Two thin ropes take the pull of the cables on a crane grab, so that no connector has to. They end in M12 eye bolts, rated 340 kg each, and your part holds those bolts just under the sheet roof of the power box. The roof is 3 mm thick and must not carry the load. The bolts' shanks are 20.5 mm long, measured from the roof's top.

Below stands a 30 mm square steel post that leads the pull to the floor. From the post's centre, with x to the right and y to the back, the bolts sit at (−33, 33) and (40, 33). A cable gland's nut, 26 mm across flats, hangs from the roof at (30, −38), and the right cover's inside is at x = 79. The hall is wet. One per grab, 40 a year.

Both bolts stand beside the post, so the part is a small bracket in bending. At full rating they pull 6.7 kN, 18 mm behind the post's face. Even if only a strip as wide as the post bends, 15 mm of plate sees 6,700 × 18 / 1,125 = 107 MPa, which mild steel S235 carries.

The same 15 mm gives the M12 threads more than one diameter of length, and the shanks, with 17.5 mm left below the roof, fill it. The plate is laser-cut to 117 × 73 mm with 10 mm corners. That leaves 22 mm from each bolt to the nearest edges, a 3 mm ledge in front of the post for its weld, and a few millimetres to the gland's nut. The two holes are drilled and tapped once the plate is welded on, so they line up with the roof.

CAD program (FreeCAD, mm):

```python
"""Anchor plate. x and y run from the middle of the power box, which puts the post's centre at (378, -338); z runs up from the plate's underside."""

import FreeCAD as App
import Part
from FreeCAD import Vector

M12 = 12
EYE_BOLTS_AT = [(345, -305), (418, -305)]
ANCHOR_X = (323, 440)
ANCHOR_Y = (-356, -283)
ANCHOR_T = 15


def anchor_plate_blank():
    blank = Part.makeBox(ANCHOR_X[1] - ANCHOR_X[0], ANCHOR_Y[1] - ANCHOR_Y[0], ANCHOR_T, Vector(ANCHOR_X[0], ANCHOR_Y[0], 0))
    corners = [e for e in blank.Edges if e.BoundBox.ZLength > ANCHOR_T / 2]
    return blank.makeFillet(10, corners)


ANCHOR_HOLES = [Part.makeCylinder(M12 / 2, ANCHOR_T + 2, Vector(x, y, -1)) for x, y in EYE_BOLTS_AT]

plate = anchor_plate_blank().cut(ANCHOR_HOLES)

result = plate
Part.show(result)
```
